A small worm drive in a prosthetic finger pushes toward its motor with up to 250 N when the hand grips, and this guide must take that thrust and steady the worm's end. Measure from the lower face of the worm's 7.4 mm collar toward the motor. The steel journal is 4.46 mm across and 5.3 mm long. The housing's bore is 7.6 mm down to a shoulder at 4.0 mm, then 8.0 mm. The motor's threaded nose screws in behind until it meets the guide at 5.8 mm, where the motor's body still stands 0.2 mm clear of the housing. The worm turns at up to about 370 rpm in grease, in short moves, and the guide must come out by hand once the motor is unscrewed. Five go into each hand, so 1,000 a year.

Steel turns on this piece under thrust with only packed grease, so it is phosphor bronze, turned in one setting to keep the thrust face square to the bore.

The flat face under the collar runs from 4.5 to 7.2 mm across, or about 25 mm². At 250 N that is 10 MPa, which a plain face bears at this speed. A ball thrust bearing for a journal this thick is wider than the 7.6 mm bore.

The face stops 0.06 mm short of the collar, so the worm turns freely without much end play. The 4.5 mm bore leaves 0.04 mm on the journal's diameter and supports its whole length.

A flange, 7.94 mm across and 1.8 mm high, is clamped between the housing's shoulder and the motor's nose, so no screw or press fit is needed. The body is 0.02 mm smaller than its bore: it stays centred, yet slides out for service. A 0.2 mm chamfer leads it in.

CAD program (build123d, mm):

```python
"""Lower guide. It takes the worm's thrust in a grip, and slides out once the motor is unscrewed.
z points away from the motor, and the lower face of the worm's collar is at z = -7."""

from build123d import *

WORM_COLLAR = (-7, -6)
WORM_JOURNAL_D = 4.5
CHAMBER_D = 7.6
GUIDE_SEAT = -11
NOSE_TOP = -12.8
END_PLAY = 0.06
NOSE_D = 8.5
NOSE_PITCH = 0.5
NOSE_CORE_D = NOSE_D - NOSE_PITCH


def outline(*points):
    return Face(Wire.make_polygon(points))


def turned(*profile):
    """A solid of revolution about z through points (diameter, z)."""
    return Solid.revolve(outline(*[(d / 2, 0, z) for d, z in profile]), 360, Axis.Z)


def lower_guide_profile():
    top, seat, flange = WORM_COLLAR[0] - END_PLAY, CHAMBER_D - 0.02, NOSE_CORE_D - 0.06
    return [(WORM_JOURNAL_D, NOSE_TOP), (flange, NOSE_TOP), (flange, GUIDE_SEAT), (seat, GUIDE_SEAT), (seat, top - 0.2), (seat - 0.4, top), (WORM_JOURNAL_D, top)]


with BuildPart() as part:
    add(turned(*lower_guide_profile()))

result = part.part
```
